- Rear half of a small case for a plug-in measuring board. Six cases stand in a row, 20.5 mm apart, each 20 mm deep.
- Datum: lower left corner of the lid's outer face; x across, y up, z towards the front half.
- The front half meets it at z 10: outline 44 x 70, with an inner rebate of 42.2 x 68.2, 1.7 deep.
- Board: x 8–41, y 2.5–63, underside at z 4, held at x 35, y 16 and x 13, y 56. Screws of 2.2 mm with 4.2 mm heads, 1.8 high, enter from this side and reach the front half.
- Centred on z 10, shared by both halves: a 10 mm socket neck in the top wall at x 22, with a 13 mm hexagon inside (9.5 and 12.7 mm in one case); an M4 bolt in the left wall at y 22, with a 7 mm head inside.
- A lead's socket, 11.9 wide and 4.8 high, leaves the bottom wall at x 17, on top of the board, which is 1.6 thick.
- Neither hexagon may turn. 300 a year.

Ribs, bosses and half-openings in a thin shell would normally be moulded, but 300 a year doesn't pay for a tool. Powder-printed PA12 takes the same shape without one, and is dyed red.

The shell has 2 mm walls. A tongue, 0.9 mm thick and 1.5 mm high, enters the front half's rebate with 0.2 mm of play and lines up the halves.

Only 0.5 mm separates neighbouring cases, so no screw head may stand out. Counterbores 2.2 mm deep sink the 1.8 mm heads. Bosses of 7.4 mm rise to z 4 under the board, which leaves 1.8 mm of material below each head. One pair of screws then clamps lid, board and front half.

Two ribs 7.2 mm apart hold the bolt's 7 mm head, and a short rib below the top wall ends 0.2 mm from the 13 mm hexagon. Both can be tightened from outside. All three openings break through the seam, so that socket, bolt and board can be laid in before closing. The tongue is cut straight up to its top edge, 4.5 mm wide at the bolt and 10.3 mm at the neck. If it followed the round holes 1.5 mm past the seam, its gaps would narrow to 3.35 mm for the 4 mm bolt and 9.85 mm for the 10 mm neck, and the lid couldn't close over them.

CAD program (CadQuery, mm):

```python
"""Module lid."""

import cadquery as cq

M4_HOLE = 4.5
PCB = 1.6
NUT_WAY = 7.2
NUT_RIB = 1.3
JST_PH = (2, 3.9, 1.35, 6.25, 4.8)
CASE_W, CASE_H, CASE_D, CASE_WALL, CASE_R, CASE_EDGE, SEAM_EDGE = 44, 70, 20, 2, 2.5, 1.5, 0.2
SEAM_Z, TONGUE_T, TONGUE_H, LID_PLAY = CASE_D / 2, 0.9, 1.5, 0.2
BOLT_AT = 22
MODULE_BOARD_Z = 4
MODULE_HOLES = [(35, 16), (13, 56)]
LID_BOSS_D = 7.4
LID_CBORE = 4.8
LID_CBORE_H = 2.2
PORT_X = CASE_W / 2
PORT_HOLE = 10.3
PORT_AF = 13
BUS_AT = (17, 6.5)


def block(x0, x1, y0, y1, z0, z1):
    return cq.Workplane("XY", origin=(x0, y0, z0)).box(x1 - x0, y1 - y0, z1 - z0, centered=False)


def rods(points, d, z0, z1):
    return cq.Workplane("XY", origin=(0, 0, z0)).pushPoints(points).circle(d / 2).extrude(z1 - z0)


def case_block(inset, z0, z1):
    return block(inset, CASE_W - inset, inset, CASE_H - inset, z0, z1).edges("|Z").fillet(CASE_R - inset)


def case_half():
    """An open shell from its outer face to the seam, with the ribs that keep the bolt's head and the socket from turning."""
    half = (
        case_block(0, 0, SEAM_Z)
        .faces("<Z").edges().fillet(CASE_EDGE)
        .faces(">Z").edges().chamfer(SEAM_EDGE)
        .cut(case_block(CASE_WALL, CASE_WALL, SEAM_Z))
    )
    for y in (BOLT_AT - NUT_WAY / 2 - NUT_RIB, BOLT_AT + NUT_WAY / 2):
        half = half.union(block(CASE_WALL, CASE_WALL + 3, y, y + NUT_RIB, CASE_WALL, SEAM_Z))
    return half.union(
        block(PORT_X - 4, PORT_X + 4, CASE_H - CASE_WALL - 3, CASE_H - CASE_WALL, CASE_WALL, SEAM_Z - (PORT_AF / 2 + LID_PLAY))
    )


def case_tongue():
    top = SEAM_Z + TONGUE_H
    # Straight gaps let the tongue pass the bolt and the socket's neck as the lid closes
    return (
        case_block(CASE_WALL - TONGUE_T, SEAM_Z, top)
        .cut(case_block(CASE_WALL, SEAM_Z, top))
        .cut(block(0, CASE_WALL, BOLT_AT - M4_HOLE / 2, BOLT_AT + M4_HOLE / 2, SEAM_Z, top))
        .cut(block(PORT_X - PORT_HOLE / 2, PORT_X + PORT_HOLE / 2, CASE_H - CASE_WALL, CASE_H, SEAM_Z, top))
    )


def case_openings(body):
    """The probe's socket, the bolt and the bus socket all pass the wall at the seam."""
    pitch, ends, *_ = JST_PH
    half = (4 * pitch + ends) / 2 + 2 * LID_PLAY
    port = cq.Workplane("XZ", origin=(PORT_X, CASE_H, SEAM_Z)).circle(PORT_HOLE / 2).extrude(CASE_WALL)
    bolt = cq.Workplane("YZ", origin=(0, BOLT_AT, SEAM_Z)).circle(M4_HOLE / 2).extrude(CASE_WALL)
    bus = block(BUS_AT[0] - half, BUS_AT[0] + half, 0, CASE_WALL, MODULE_BOARD_Z + PCB - 2 * LID_PLAY, SEAM_Z + TONGUE_H + LID_PLAY)
    return body.cut(port).cut(bolt).cut(bus)


lid = (
    case_half()
    .union(case_tongue())
    .union(rods(MODULE_HOLES, LID_BOSS_D, CASE_WALL, MODULE_BOARD_Z))
    .cut(rods(MODULE_HOLES, LID_CBORE, 0, LID_CBORE_H))
    .cut(rods(MODULE_HOLES, 2.6, 0, MODULE_BOARD_Z))
)

result = case_openings(lid)
```
